Dust and knocks must be kept off an optical encoder at the back of a 56.4 mm square motor, and a cable hood needs something to stand on there. With z measured rearward from the motor's rear bell, the encoder board is 46 mm across, its plug reaches 23.5 mm up from the axis, and the shaft ends at z = 16.

The bell has a centring ring 52 mm across and 1.5 mm high, and M2.5 threads at x = ±25.6, y = ±16. Corners must stay relieved to match the motor body, whose sides are 37 mm wide between the reliefs. The hood sits level with the top of the frame, 28.2 mm above the axis, as far as z = 17.5, and is held by M2.5 screws at x = ±14.5, z = 9 that reach in 4 mm. Six 0.9 mm cores come down from it to the plug, about z = 9. The case runs at up to 80 °C, and 50,000 covers are made a year.

The hood's screws need real threads near a thin-walled space, so I die-cast a cup in A380 and tap it.

The cup is 20 mm long with a 2.5 mm end. Its room is 17.5 mm deep, which clears the shaft by 1.5 mm. The room is an octagon, 26.15 mm to its flats: it fits over the bell's 52 mm ring, and its slanted walls leave over 5 mm of metal where the hood screws enter at x = ±14.5.

The bell screws' heads sit in pockets 4 mm deep, open to the sides, so they stay below the end face. A 3.5 mm chamfer inside the end thickens the wall by these seats. M2.5 screws 20 mm long then reach 4 mm into the bell.

A notch 12 mm wide and 11 mm long in the top wall lets the cores down to the plug, and the hood covers it. Outer walls have 1° draft and the core 2°. The hood's seat is therefore cast with stock and milled level.

The model, in build123d:

```python
"""Encoder cover. z = 0 bears on the rear bell."""

import math
from build123d import *

FRAME = 56.4  # NEMA 23
HALF = FRAME / 2
LAND = 37  # width of each side between the corner reliefs
LAND_R = 1
RELIEF_R = 5  # room for the heads of the mounting bolts
BELL_L = 12
STACK_L = 88
COVER_L = 20
STACK_Z = BELL_L
REAR_Z = STACK_Z + STACK_L
COVER_Z = REAR_Z + BELL_L
DRAFT = 1  # outer walls of castings and mouldings
CORE_DRAFT = 2
SCREW_D = 2.5
SCREW_HOLE_D = 2.8
TIE_X = 25.6
TIE_Y = 16
TIE_POCKET_W = 6.6
FLOOR_R = 1
POLES = 8
POLE_STEP = 360 / POLES
COVER_ROOM_A = 26.15
COVER_FLOOR = 2.5
COVER_HAUNCH = 3.5
COVER_ROOM_R = 5
COVER_EDGE_R = 0.5
COVER_POCKET_DEPTH = 4
COVER_NOTCH = (12, 11)  # wide, long
HOOD_Z = 96.5
HOOD_W = 35
HOOD_L = 33
HOOD_SCREW_X = 14.5
HOOD_SCREW_YS = (7.5, 24.5)
TIE_PLACES = [(x, y) for x in (-TIE_X, TIE_X) for y in (-TIE_Y, TIE_Y)]
HOOD_TAP_DEPTH = 8  # through the top wall
COVER_HOOD_SCREW_Z = HOOD_Z + HOOD_SCREW_YS[1] - COVER_Z
COVER_PAD_L = HOOD_Z + HOOD_L - COVER_Z


def tan(degrees):
    return math.tan(math.radians(degrees))


def body_outline():
    """The square frame with its four relieved corners."""
    with BuildSketch() as outline:
        Rectangle(FRAME, FRAME)
        with GridLocations(FRAME, FRAME, 2, 2):
            RectangleRounded(FRAME - LAND, FRAME - LAND, RELIEF_R, mode=Mode.SUBTRACT)
        fillet([v for v in outline.vertices() if max(abs(v.X), abs(v.Y)) > HALF - LAND_R], LAND_R)
    return outline.sketch


def octagon(to_flats, corner_r=0):
    with BuildSketch() as outline:
        RegularPolygon(to_flats, POLES, major_radius=False, rotation=POLE_STEP / 2)
        if corner_r:
            fillet(outline.vertices(), corner_r)
    return outline.sketch


def hood_pad(length, stock):
    """The machined seat that levels the drafted top of a casting under the hood; its stock has draft."""
    with BuildPart() as pad:
        with BuildSketch(Plane.YZ):
            top = HALF + stock
            Polygon((HALF - LAND_R, 0), (top + bool(stock) * length * tan(DRAFT), 0), (top, length), (HALF - LAND_R, length), align=None)
        extrude(amount=HOOD_W / 2 - LAND_R, both=True)
    return pad.part


def hood_holes(z):
    """Where the hood's screws enter the top of a casting, pointing down."""
    return [Plane((x, HALF, z), z_dir=(0, -1, 0)) for x in (-HOOD_SCREW_X, HOOD_SCREW_X)]


def cover_room():
    with BuildPart() as room:
        extrude(octagon(COVER_ROOM_A, COVER_ROOM_R), COVER_L - COVER_FLOOR, taper=CORE_DRAFT)
        chamfer(room.faces().sort_by(Axis.Z)[-1].edges(), COVER_HAUNCH)
    return room.part


def cover_notch():
    """The way out for the feedback leads."""
    with BuildPart() as notch:
        with BuildSketch():
            with Locations((0, HALF)):
                Rectangle(COVER_NOTCH[0], HALF)
        extrude(amount=COVER_NOTCH[1], taper=CORE_DRAFT)
        fillet(notch.edges().group_by(Axis.Z)[-1].filter_by(Axis.Y), FLOOR_R)
    return notch.part


def encoder_cover_form(stock=0):
    """The cast form, with stock on top: a cup with sunk seats for the screw heads, open to the sides and the reliefs."""
    with BuildPart() as cover:
        extrude(body_outline(), COVER_L, taper=DRAFT)
        fillet(cover.faces().sort_by(Axis.Z)[-1].edges(), COVER_EDGE_R)
        add(hood_pad(COVER_PAD_L, stock))
        with BuildSketch(Plane.XY.offset(COVER_L - COVER_POCKET_DEPTH)):
            with GridLocations(2 * TIE_X + TIE_POCKET_W, 2 * TIE_Y + TIE_POCKET_W, 2, 2):
                RectangleRounded(2 * TIE_POCKET_W, 2 * TIE_POCKET_W, TIE_POCKET_W / 2)
        extrude(amount=COVER_POCKET_DEPTH + 1, taper=-CORE_DRAFT, mode=Mode.SUBTRACT)
        add([cover_room(), cover_notch()], mode=Mode.SUBTRACT)
    return cover.part


with BuildPart() as cover:
    add(encoder_cover_form())
    with Locations(*TIE_PLACES):
        Hole(SCREW_HOLE_D / 2)
    with Locations(*hood_holes(COVER_HOOD_SCREW_Z)):
        Hole(SCREW_D / 2, HOOD_TAP_DEPTH)

result = cover.part
```
